- Closes an opening in the underside of a cleaning robot, through which an infrared sensor watches for stairs. It also carries that sensor.
- Datum: the ledge on which it sits, 22.5 mm above the floor; heights count upward.
- Seat: 6.4 × 27.8 mm at its mouth, 5.9 mm above the ledge, with corners of 2.1 mm and walls that close in by 1° toward the ledge. The opening below is 4.4 × 25.8 mm.
- Sensor: body 4.2 × 25.1 mm with 1 mm corners, from 4.2 to 5.9 mm high. Three optics, 3 mm across and 7 mm apart, reach down to 1.3 mm.
- Ribs of the upper shell pass 6.0 mm above the ledge.
- Goes in from above and must stay put until the shell is fitted.
- Dust, splashes and a damp cloth from below; knocks from grit.
- 180,000 a year.

A flat pane would leave the sensor to be held by something else, so the window is a small tub: the floor is the pane and the walls grip the sensor.

Clear polycarbonate passes infrared and stands knocks. It is injection moulded in a polished tool, with the gate at the rim, away from the optics.

The pane is 1.2 mm thick, which leaves 0.1 mm under the optics. Outside, the tub measures 6.44 × 27.84 mm at its rim and tapers by 1° like the seat. It is thus about 0.02 mm a side too large and wedges in by hand.

Inside it is 4.2 × 25.2 mm at the mouth with half a degree of draft, so the sensor's body is lightly pinched across its width. Tub and sensor body both end 5.9 mm above the ledge, 0.1 below the shell's ribs, which shut them in.

The part in FreeCAD (millimetres):

```python
"""Cliff window."""

import math

import FreeCAD as App
import Part
from FreeCAD import Vector

DRAFT = 1
RIB_DRAFT = 0.5
LEDGE = 28.4
CLIFF_L = 27.6
CLIFF_W = 6.2
CLIFF_Z = 22.5


def rect(x0, x1, y0, y1, r, z):
    """A wire around a rectangle with rounded corners, at height z."""
    k = r * (1 - math.sqrt(0.5))
    corners = [
        (Vector(x1 - r, y0, z), Vector(x1 - k, y0 + k, z), Vector(x1, y0 + r, z)),
        (Vector(x1, y1 - r, z), Vector(x1 - k, y1 - k, z), Vector(x1 - r, y1, z)),
        (Vector(x0 + r, y1, z), Vector(x0 + k, y1 - k, z), Vector(x0, y1 - r, z)),
        (Vector(x0, y0 + r, z), Vector(x0 + k, y0 + k, z), Vector(x0 + r, y0, z)),
    ]
    edges = []
    last = corners[-1][2]
    for start, via, end in corners:
        edges.append(Part.LineSegment(last, start).toShape())
        edges.append(Part.Arc(start, via, end).toShape())
        last = end
    return Part.Wire(edges)


def pad(x0, x1, y0, y1, r, root, tip, draft=DRAFT):
    """A rounded block from root to tip, narrowing by the draft."""
    d = abs(tip - root) * math.tan(math.radians(draft))
    return Part.makeLoft([
        rect(x0, x1, y0, y1, r, root),
        rect(x0 + d, x1 - d, y0 + d, y1 - d, r - d, tip),
    ], True, True)


window = pad(-CLIFF_W / 2 - 0.12, CLIFF_W / 2 + 0.12, -CLIFF_L / 2 - 0.12, CLIFF_L / 2 + 0.12, 2.12, LEDGE - CLIFF_Z, 0)
pocket = pad(1 - CLIFF_W / 2, CLIFF_W / 2 - 1, 1.2 - CLIFF_L / 2, CLIFF_L / 2 - 1.2, 1, LEDGE - CLIFF_Z, 1.2, RIB_DRAFT)

result = window.cut(pocket)
Part.show(result)
```
